Design the insulating body that holds the live connector of a 600 V distribution block on an earthed panel, 10,000 a year, within 85 × 155 × 100 mm (width, length, height). Two M6 panel screws sit 120.7 mm apart on its long centre line; midway between them sits a connector 55.6 wide, 76.2 long and 42 mm high, with a cross key 55.6 × 12.4 × 3 mm under its seat, set screws reaching 52.2 mm above the seat, cables leaving at both ends, and an M6 tee nut (flange 25 × 1.5, barrel 8, three 3.5 mm holes on a 17.5 mm circle) pulling up with 2.5 kN on a face 6.4 mm below the seat. It must resist 42.4 N m about the vertical, stand beside 90 °C conductors, and keep live metal 9.5 mm through air and 12.7 mm over surfaces from panel and panel screws.

Insulation, heat and a complex shape at 10,000 a year point to flame-retardant PBT with 30% glass, injection moulded. Everything opens along the height, so two mould halves do, with 0.6 to 1.5° of draft on the walls and deep cores.

A pedestal 36 mm high puts the live nut 28 mm above the panel and the connector about 25 mm from the panel screws. Walls 88.9 mm high cover the set screws by 0.7 mm.

A groove 12.7 mm wide and 3.4 mm deep takes the key with 0.3 mm of play and leaves its floor free, so the connector rests on the pedestal alone. Under it, 3 mm of plastic carries the nut's flange, and three 3.2 mm pegs stop the nut turning.

Floor and pedestal are cored to 3 mm skins with 2 mm ribs. Pads at the panel screws stand on the panel, so tightening does not bend the floor.

The model, in FreeCAD:

```python
"""Base."""

import math

import FreeCAD as App
import Part
from FreeCAD import Vector

BASE_W, BASE_L, BASE_H = 76.2, 139.7, 88.9
FOOT, FOOT_H = 9, 0.8
FLOOR_Z = 17
CHANNEL_W, CHANNEL_DRAFT = 62.7, 1
WALL_DRAFT, END_DRAFT = 1.2, 1.5
WALL_CORNER_R, OUTER_R, INNER_R, ROOT_R, LIP_R = 13.5, 2.4, 1.2, 0.6, 0.3
PEDESTAL_L, PEDESTAL_Z, PEDESTAL_R = 50, 36, 6.4
MOUNT_PITCH, MOUNT_D, COUNTERBORE_D, COUNTERBORE_H = 120.7, 7.1, 12.7, 4.8  # for 1/4-20 UNC or M6 panel screws
KEYWAY_W, KEYWAY_H, KEYWAY_R, KEYWAY_LEAD = 12.7, 3.4, 0.4, 0.5  # keyway across the pedestal
SKIN, RIM, CORE_DRAFT = 3, 2.2, 0.6  # cored underside
FRONT_RIM, REAR_RIM = 3.6, 4.5  # the walls fill and pack through the thick rear rim and their solid ends
GATE_W, GATE_H = 8, 3  # upright flat on the rear rim, where the gate is trimmed
RIB, RIB_R, RIB_PITCH = 2, 1.2, 23.4
SLOT_W, SLOT_H = 2.6, 15  # beside the floor, the coring goes on up into the thick roots of the walls
MOUNT_BOSS_D, PAD_D = 13.5, 13  # the mounting bosses stand on the panel and join the rim
WELL_D, BARREL_HOLE, PEG_D = 26.6, 8.5, 3.2  # the live tee nut lies in a well, 28 above the panel, on three pegs
BODY_W = 55.6
KEY_END_PLAY = 0.6
FLANGE_H = 1.5
NUT_PCD = 17.5
X, Y, Z = Vector(1, 0, 0), Vector(0, 1, 0), Vector(0, 0, 1)
SEAT_Z, KEYWAY_Z = FLOOR_Z - COUNTERBORE_H, PEDESTAL_Z - KEYWAY_H
NUT_Z = KEYWAY_Z - SKIN
PEGS = [App.Rotation(Z, angle).multVec(X * (NUT_PCD / 2)) for angle in (0, 120, 240)]
MOUNTS = [Y * (-MOUNT_PITCH / 2), Y * (MOUNT_PITCH / 2)]


def lean(height, angle):
    return height * math.tan(math.radians(angle))


def block(width, length, height, z):
    """A box centred on the Z axis, from z up."""
    return Part.makeBox(width, length, height, Vector(-width / 2, -length / 2, z))


def trapezoid(width, z, height, angle, across, along):
    """A bar with leaning sides that stands at z, extruded both ways."""
    low, high = across * (width / 2), across * (width / 2 - lean(height, angle))
    foot, top = Z * z - along, Z * (z + height) - along
    points = [foot - low, foot + low, top + high, top - high, foot - low]
    return Part.Face(Part.makePolygon(points)).extrude(along * 2)


def rounded(centres, radius, boss=None):
    """An outline round the centres of its corners, counterclockwise; the last side can go round a boss."""
    count = len(centres)
    sides = []
    for i, start in enumerate(centres):
        end = centres[(i + 1) % count]
        if boss is not None and i == count - 1:
            sides.append(((boss - start).normalize() * radius, (boss - end).normalize() * radius))
        else:
            out = (end - start).cross(Z).normalize() * radius
            sides.append((out, out))
    edges = []
    for i, start in enumerate(centres):
        following = (i + 1) % count
        end = centres[following]
        p, q = start + sides[i][0], end + sides[i][1]
        if boss is not None and i == count - 1:
            middle = boss + ((p - boss) + (q - boss)).normalize() * (p - boss).Length
            edges.append(Part.Arc(p, middle, q).toShape())
        else:
            edges.append(Part.LineSegment(p, q).toShape())
        middle = end + (sides[i][1] + sides[following][0]).normalize() * radius
        edges.append(Part.Arc(q, middle, end + sides[following][0]).toShape())
    return Part.Wire(edges)


def slot(low, high, inset):
    """Outline of the coring in the root of a wall, between the centres of its round corners."""
    r = RIB_R - inset
    d = r * math.sqrt(0.5)
    inner = BASE_W / 2 - RIM - SLOT_W + inset
    x = BASE_W / 2 - RIM - RIB_R
    p = [
        Vector(inner, low - r, 0),
        Vector(x, low - r, 0),
        Vector(x + r, low, 0),
        Vector(x + r, high, 0),
        Vector(x, high + r, 0),
        Vector(inner, high + r, 0),
    ]
    return Part.Wire([
        Part.LineSegment(p[0], p[1]).toShape(),
        Part.Arc(p[1], Vector(x + d, low - d, 0), p[2]).toShape(),
        Part.LineSegment(p[2], p[3]).toShape(),
        Part.Arc(p[3], Vector(x + d, high + d, 0), p[4]).toShape(),
        Part.LineSegment(p[4], p[5]).toShape(),
        Part.LineSegment(p[5], p[0]).toShape(),
    ])


def drafted(outline, height):
    """A moulded pocket from z = 0 up."""
    top = outline(lean(height, CORE_DRAFT))
    top.translate(Z * height)
    pocket = Part.makeLoft([outline(0), top], True, True)
    return pocket.makeFillet(ROOT_R, [e for e in pocket.Edges if e.CenterOfMass.z > height - 0.01])


def channel():
    """The room between the walls, over floor and pedestal."""
    room = trapezoid(CHANNEL_W, FLOOR_Z, BASE_H, -CHANNEL_DRAFT, X, Y * BASE_L)
    room = room.cut(trapezoid(PEDESTAL_L, FLOOR_Z, PEDESTAL_Z - FLOOR_Z, END_DRAFT, Y, X * BASE_W))
    room = room.makeFillet(PEDESTAL_R, [
        e for e in room.Edges
        if e.CenterOfMass.z < FLOOR_Z + 0.01 and abs(e.CenterOfMass.y) < PEDESTAL_L / 2 + 1
    ])
    return room.makeFillet(ROOT_R, [
        e for e in room.Edges
        if e.BoundBox.XLength < 5 and e.CenterOfMass.z < PEDESTAL_Z + 1
    ])


def quarter(rim):
    """The pockets at x > 0 and y > 0, up to an end with this rim."""
    left, right = RIB / 2 + RIB_R, BASE_W / 2 - RIM - RIB_R
    # Beside the well
    high = RIB_PITCH - left
    reach = math.sqrt((WELL_D / 2 + RIB + RIB_R) ** 2 - left ** 2)
    beside = [
        Vector(reach, left, 0),
        Vector(right, left, 0),
        Vector(right, high, 0),
        Vector(left, high, 0),
        Vector(left, reach, 0),
    ]
    pockets = [drafted(lambda inset: rounded(beside, RIB_R - inset, Vector(0, 0, 0)), PEDESTAL_Z - SKIN)]
    # Under the floor: a plain pocket, and one round the mounting boss
    low, high = RIB_PITCH + left, 2 * RIB_PITCH - left
    plain = [Vector(left, low, 0), Vector(right, low, 0), Vector(right, high, 0), Vector(left, high, 0)]
    end_low, end_high = 2 * RIB_PITCH + left, BASE_L / 2 - rim - RIB_R
    boss = MOUNTS[1]
    reach = MOUNT_BOSS_D / 2 + RIB_R
    end = [
        Vector(left, boss.y - math.sqrt(reach ** 2 - left ** 2), 0),
        Vector(left, end_low, 0),
        Vector(right, end_low, 0),
        Vector(right, end_high, 0),
        Vector(math.sqrt(reach ** 2 - (end_high - boss.y) ** 2), end_high, 0),
    ]
    # The pockets stop halfway across the slots, which go on to the rim
    beyond = Part.makeBox(BASE_W, BASE_L, BASE_H, Vector(BASE_W / 2 - RIM - SLOT_W / 2, 0, -1))
    for centres, around, y0, y1 in ((plain, None, low, high), (end, boss, end_low, end_high)):
        pocket = drafted(lambda inset: rounded(centres, RIB_R - inset, around), FLOOR_Z - SKIN)
        pockets.append(pocket.cut(beyond))
        pockets.append(drafted(lambda inset: slot(y0, y1, inset), FLOOR_Z - SKIN + SLOT_H))
    return pockets


def underside():
    """The room under the base: pockets between ribs and bosses, the relief between the feet, the mounting holes."""
    pockets = quarter(REAR_RIM) + [p.mirror(Vector(0, 0, 0), Y) for p in quarter(FRONT_RIM)]
    pockets += [p.mirror(Vector(0, 0, 0), X) for p in pockets]
    well = drafted(lambda inset: Part.Wire([Part.makeCircle(WELL_D / 2 - inset)]), PEDESTAL_Z - SKIN)
    room = well.multiFuse(pockets).removeSplitter()
    # Floor of the keyway, and cups round the seats of the panel screws
    room = room.cut(block(BODY_W + 2 * SKIN, KEYWAY_W + 2 * SKIN, KEYWAY_H, NUT_Z))
    cup_r = COUNTERBORE_D / 2 + RIM
    for p in MOUNTS:
        room = room.cut(Part.makeCone(
            cup_r - lean(COUNTERBORE_H, CORE_DRAFT), cup_r, COUNTERBORE_H,
            p + Z * (FLOOR_Z - SKIN - COUNTERBORE_H)))
    # Pegs that keep the tee nut from turning, and the mounting holes
    for p in PEGS:
        room = room.cut(Part.makeCylinder(PEG_D / 2, FLANGE_H, p + Z * (NUT_Z - FLANGE_H)))
    holes = [Part.makeCone(MOUNT_D / 2 + lean(SEAT_Z, CORE_DRAFT), MOUNT_D / 2, SEAT_Z, p) for p in MOUNTS]
    # Relief that leaves four feet and two pads
    relief = block(BASE_W - 2 * FOOT, BASE_L, FOOT_H, 0).fuse(block(BASE_W, BASE_L - 2 * FOOT, FOOT_H, 0))
    for p in MOUNTS:
        relief = relief.cut(Part.makeCylinder(PAD_D / 2, FOOT_H, p))
    return room.multiFuse(holes + [relief.removeSplitter()]).removeSplitter()


# Drafted block with round upper corners
base = trapezoid(BASE_L, 0, BASE_H, END_DRAFT, Y, X * BASE_W)
base = base.makeFillet(WALL_CORNER_R, [
    e for e in base.Edges
    if e.BoundBox.XLength > BASE_W and e.CenterOfMass.z > BASE_H - 0.01
])
base = base.common(trapezoid(BASE_W, 0, BASE_H, WALL_DRAFT, X, Y * BASE_L))
base = base.makeFillet(OUTER_R, [
    e for e in base.Edges
    if e.BoundBox.XLength < 5 and e.CenterOfMass.z > FLOOR_Z
])

# Channel, rounded all along its rim
base = base.cut(channel())
base = base.makeFillet(INNER_R, [
    e for e in base.Edges
    if abs(e.CenterOfMass.z - FLOOR_Z) < 0.01 and e.CenterOfMass.y < 1 - BASE_L / 2
])

# Cored underside, and the flat for the gate
base = base.cut(underside())
gate = Part.makeBox(GATE_W, RIM, GATE_H, Vector(-GATE_W / 2, BASE_L / 2 - RIM, FOOT_H))
base = base.fuse(gate).removeSplitter()

# Keyway, the tee nut's hole and the seats of the panel screws
key_x, key_y = (BODY_W + KEY_END_PLAY) / 2 - KEYWAY_R, KEYWAY_W / 2 - KEYWAY_R
key_corners = [
    Vector(-key_x, -key_y, 0),
    Vector(key_x, -key_y, 0),
    Vector(key_x, key_y, 0),
    Vector(-key_x, key_y, 0),
]
key_top = rounded(key_corners, KEYWAY_R)
key_top.translate(Z * PEDESTAL_Z)
key_bottom = rounded(key_corners, KEYWAY_R - lean(KEYWAY_H, CORE_DRAFT))
key_bottom.translate(Z * KEYWAY_Z)
base = base.cut(Part.makeLoft([key_bottom, key_top], True, True))
base = base.makeChamfer(KEYWAY_LEAD, [
    e for e in base.Edges
    if abs(e.CenterOfMass.z - PEDESTAL_Z) < 0.01
    and abs(e.CenterOfMass.x) < BODY_W / 2 + 1
    and abs(e.CenterOfMass.y) < KEYWAY_W / 2 + 1
])
base = base.cut(Part.makeCylinder(BARREL_HOLE / 2, SKIN, Z * NUT_Z))
for p in MOUNTS:
    base = base.cut(Part.makeCylinder(COUNTERBORE_D / 2, COUNTERBORE_H, p + Z * SEAT_Z))
base = base.makeFillet(LIP_R, [
    e for e in base.Edges
    if abs(e.CenterOfMass.z - FLOOR_Z) < 0.01
    and abs(e.CenterOfMass.x) < 1
    and abs(abs(e.CenterOfMass.y) - MOUNT_PITCH / 2) < 1
])

result = base
Part.show(result)
```
